If a robot's control fails, its lower arm must be caught at each end of its swing. A fixed pin on the turret does this, through a bought buffer.

- Host: flat face of an A356-T6 casting. A blind hole may be up to 24 mm across and 40 mm deep.
- Buffer: polyurethane bush, 19.6 mm bore, 28 mm outside, 14 mm long, sitting against that face.
- The arm's lug meets the buffer from 3 to 14 mm above the face. Nothing may stand more than 18 mm above it.
- The pin is 113 mm from the swing axis. The drive can push with 1,850 N m, which is 16.4 kN across the pin. Full-speed impact will be tested separately.
- Two per robot, 3,000 a year.

16.4 kN acts 8.5 mm above the face, so the root of the 20 mm neck sees 139 N m. That is 177 MPa in bending, which C45 bears without hardening.

The aluminium decides the shank. At 22 mm across and 36 mm deep, the hole's edge sees about 112 MPa from push and tilt together. At 24 mm deep it would see about 190 MPa, close to the yield of A356-T6.

I turn the pin from bar, 51 mm long. The shank is ground to 22.05 mm for a press fit in a 22 mm hole, so it needs no thread or screw. The neck is 20 mm across and 15 mm long. It takes the buffer, which grips it by 0.4 mm, and stands 1 mm proud of it, and the step to the shank lies flush with the casting. Chamfers of 0.5 mm start the press fit and the buffer. The pin is blackened against rust.

The air needs a way out. The hole is blind, and a full round shank would shut the air in under it. With 1 mm still to go, that air would be squeezed more than thirtyfold, and could keep the pin from going fully home. So the shank has a flat 0.3 mm deep, milled along its whole 36 mm. The pin is pressed in with the flat toward the swing axis, where the lug's push doesn't bear.

The model, in CadQuery:

```python
"""Stop button."""

import cadquery as cq

LEAD = 0.5
BUFFER = (20, 28, 14)
STOP_NECK = 15
STOP_TIGHT = 0.05
AIR_FLAT = 0.3  # depth of the flat that lets the air out of the blind hole
STOP_PIN, STOP_PIN_SUNK = 22, 36


def make_stop_button():
    pin = (
        cq.Workplane("XY", origin=(0, 0, -STOP_PIN_SUNK))
        .circle((STOP_PIN + STOP_TIGHT) / 2)
        .extrude(STOP_PIN_SUNK)
        .edges("%CIRCLE")
        .chamfer(LEAD)
    )
    neck = (
        cq.Workplane("XY")
        .circle(BUFFER[0] / 2)
        .extrude(STOP_NECK)
        .faces(">Z")
        .edges()
        .chamfer(LEAD)
    )
    # this side goes toward the swing axis
    flat = (
        cq.Workplane("XY")
        .box(STOP_PIN, STOP_PIN, STOP_PIN_SUNK, centered=(True, False, False))
        .translate((0, (STOP_PIN + STOP_TIGHT) / 2 - AIR_FLAT, -STOP_PIN_SUNK))
    )
    return pin.union(neck).cut(flat)


result = make_stop_button()
```
